A long tube carries torque along a robot's forearm. At each end it must couple to a splined shaft that can slide a little, and this sleeve is the tube's end. Sizes in mm from the sleeve's open mouth.

- Splined shaft: 44 teeth, module 1.5, 20 degrees, 69 across; it enters 30.
- Tube: 75 outside, 65 inside, steel; it begins at 34.
- Another shaft, with a rubber ring 65.4 across, is pushed through sleeve and tube at assembly.
- Torque 61 N m, both ways, at 2,300 rpm.
- Nothing may stand out beyond the tube's 75.
- Two per robot, 200 a year.

Cutting a spline inside a long tube is awkward, so I make the end as a separate short ring, broach it right through on the press, and weld it to the tube. 42CrMo4 hardens and can crack beside a cold weld, so ring and tube end are preheated to about 250 °C and cool slowly afterwards.

The ring is turned from 42CrMo4, 74.6 mm outside and 34 long. Its bore is 65, like the tube's, so the rubber ring meets no narrower place. The broach leaves tooth spaces 69.6 across. From 24 to 34 the bore is relieved to 70: the shaft's end runs free there, with 4 mm to spare before the tube. A 2 mm cone at the mouth leads the shaft in.

That leaves 22 mm of engaged teeth. They carry 61 / 0.033 = 1.85 kN between 44 flanks, which is very little. The thinnest wall is 2.3 mm at the weld; in torsion it sees about 3 MPa.

The model, in build123d:

```python
"""Outer sleeve."""

import math
from functools import cache
from typing import NamedTuple
from build123d import *

CUT = Mode.SUBTRACT
HERE = Location()


class Round(NamedTuple):
    """A turned shape along z from start: steps (diameter, up to z), or (diameter, diameter, up to z) for a cone."""
    outside: list
    inside: list = ()
    start: float = 0
    edge: float = 0.5


class Teeth(NamedTuple):
    """Involute teeth at 20 degrees, from z0 to z1, with one on +x."""
    module: float
    count: int
    z0: float = 0
    z1: float = 0
    lash: float = 0.15

    @property
    def tip(self):
        return self.module * (self.count + 2)

    @property
    def radius(self):
        return self.module * self.count / 2


class Reducer(NamedTuple):
    """z runs from the output face to the input side; the case's flange lies from front to back."""
    flange: float
    spigot: float
    output: float
    length: float
    front: float
    back: float
    core: float
    o_ring: float
    case_bolts: tuple  # circle, count, thread
    output_bolts: tuple  # circle, angles, thread
    spigot_ring: int  # the O-ring round its rear spigot, where it stands in a link's grease
    through: bool = False


def polar(r, angle, centre=(0, 0)):
    return centre[0] + r * math.cos(math.radians(angle)), centre[1] + r * math.sin(math.radians(angle))


def toward(face):
    return Vector(*[int(face[0] + "1") * (axis == face[1]) for axis in "XYZ"])


TIGHT, SLIP = 0.012, 0.012  # bearing seats: k5 and M7 where a ring is pressed, g5 and H7 where it slides
R4 = Reducer(250, 208, 200, 118, 30, 100, 75, 145, (230, 12, 10), (176, (54, 78, 102, 126, 234, 258, 282, 306), 10), 203)
B3309 = (45, 100, 39.7)
B6805 = (25, 37, 7)
B6710 = (50, 62, 6)
SEAL_55 = (55, 90, 10)
CLIP_20 = (19, 24, 1.2)
CLIP_45 = (42.5, 51, 1.75)
J4_SPLINE, J5_SPLINE, J6_SPLINE, SPLINE_LENGTH = Teeth(1.5, 44, lash=0.06), Teeth(1.5, 28, lash=0.06), Teeth(1, 16, lash=0.03), 30
SPLINE_LEAD_IN, SPLINE_DEPTH, SPLINE_SPARE = 2, 24, 4  # a sleeve that is broached right through is welded to each end of a tube, which begins this far beyond the male spline
SLEEVE_LENGTH = SPLINE_LENGTH + SPLINE_SPARE
J4_WHEEL_START = 1808
BOX_BACK = 2005
BELT_HUB_START = 1892
COUPLING_START = BOX_BACK - 102
J4_FACE, CROSS = 300, 200  # the J4 reducer's output, and the cross axis of the bevel gears, behind the wrist centre
J4_BATH = 29
J4_COVER_THICK = 12
NECK_BEARING = J4_FACE - CROSS - B3309[2]
J5_PINION_SHANK = [(SEAL_55[0], NECK_BEARING), (45 + TIGHT, 100), (CLIP_45[0], 101.85), (45, 105), (37.5, 119), (J5_SPLINE.tip, 149)]
J6_PINION_SHANK = [(23, 36), (20 + TIGHT, 50), (19.6, 140), (20 - SLIP, 149), (CLIP_20[0], 150.3), (20 - SLIP, 153), (13, 164), (J6_SPLINE.tip, 194)]
J4_SEAL_LAND = R4.back + J4_BATH + J4_COVER_THICK + 2
J4_INPUT_SPLINE = J4_SEAL_LAND + 14
STEADY_RELIEF = 0.4  # a sleeve's outside diameter is this much under its tube's full diameter
TUBES = {  # outside, bore, spline, and where its two splines begin
    "outer": (75, 65, J4_SPLINE, J4_FACE + J4_INPUT_SPLINE, J4_WHEEL_START + SPLINE_LENGTH),
    "middle": (B6710[0], 42, J5_SPLINE, CROSS + J5_PINION_SHANK[-2][1], BELT_HUB_START + SPLINE_LENGTH),
    "inner": (B6805[0], 15, J6_SPLINE, CROSS + J6_PINION_SHANK[-2][1], COUPLING_START + SPLINE_LENGTH),
}


def outline(corners):
    """A sketch through corners (u, v), or (u, v, radius) where one is rounded."""
    with BuildSketch() as sketch:
        Polygon(*[corner[:2] for corner in corners], align=None)
        for u, v, *radius in corners:
            if radius:
                fillet(sketch.vertices().sort_by_distance((u, v))[0], *radius)
    return sketch.face()


def flat_at(axis, level):
    return {"X": Plane.YZ.offset(level), "Y": Plane.XZ.offset(-level), "Z": Plane.XY.offset(level)}[axis]


def slab(sketch, axis, low, high, mode=Mode.ADD):
    """Extrudes a sketch along an axis; the sketch's u and v are the other two coordinates."""
    return extrude(flat_at(axis, low) * sketch, high - low, dir=toward("+" + axis), mode=mode)


def profile(shape):
    """Corners (radius, z) round the section of a turned shape, with its square edges broken."""
    def side(steps):
        lows = [shape.start, *[step[-1] for step in steps]]
        return [p for low, (*d, top) in zip(lows, steps) for p in ((d[0] / 2, low), (d[-1] / 2, top))]

    end = shape.outside[-1][-1]
    bore = list(shape.inside) if shape.inside and shape.inside[-1][-1] == end else [*shape.inside, (0, end)]
    points = [Vector(p) for p in dict.fromkeys(side(shape.outside) + side(bore)[::-1])]
    corners = []
    for before, point, after in zip([points[-1], *points], points, [*points[1:], points[0]]):
        legs = before - point, after - point
        if shape.edge and point.X and legs[1].normalized().cross(legs[0].normalized()).Z > 0.999 and min(leg.length for leg in legs) > max(2.1 * shape.edge, 1.3):
            corners += [point + leg.normalized() * shape.edge for leg in legs]
        else:
            corners.append(point)
    return [(p.X, p.Y) for p in corners]


def turn(shape, place=HERE, mode=Mode.ADD, angle=360):
    """Revolves a turned shape, or corners (radius, z), about a place's z."""
    sketch = outline(profile(shape) if isinstance(shape, Round) else shape)
    return revolve(place * Plane.XZ.location * sketch, place.z_axis, angle, mode=mode)


def half_tooth(radius, thick, r, pressure=20):
    """Half the angle, in degrees, that an involute tooth takes up at r."""
    involute = [math.tan(a) - a for a in (math.radians(pressure), math.acos(min(radius * math.cos(math.radians(pressure)) / r, 1)))]
    return math.degrees(thick / 2 / radius + involute[0] - involute[1])


def spline_bore(teeth):
    """Corners of the broached hole that takes a splined shaft."""
    radii = [teeth.radius + share * teeth.module for share in (-1.1, 0, 0.4, 0.8, 1.2)]
    flank = [(r, half_tooth(teeth.radius, math.pi * teeth.module / 2 + teeth.lash * 2 / 3, r)) for r in radii]
    return [polar(r, 360 * k / teeth.count + side * a) for k in range(teeth.count) for side in (-1, 1) for r, a in flank[::-side]]


def sleeve_blank(name):
    outside, bore, spline, *_ = TUBES[name]
    undercut = spline.tip + 0.4 * spline.module + 0.4
    return Round([(outside - STEADY_RELIEF, SLEEVE_LENGTH)], [(undercut, bore, SPLINE_LEAD_IN), (bore, SPLINE_DEPTH), (undercut, SLEEVE_LENGTH)], edge=0.3)


def spline_sleeve(name):
    with BuildPart() as sleeve:
        turn(sleeve_blank(name))
        slab(outline(spline_bore(TUBES[name][2])), "Z", 0, SLEEVE_LENGTH, CUT)
    return sleeve.part


@cache
def make_outer_sleeve():
    return spline_sleeve("outer")


result = make_outer_sleeve()
```
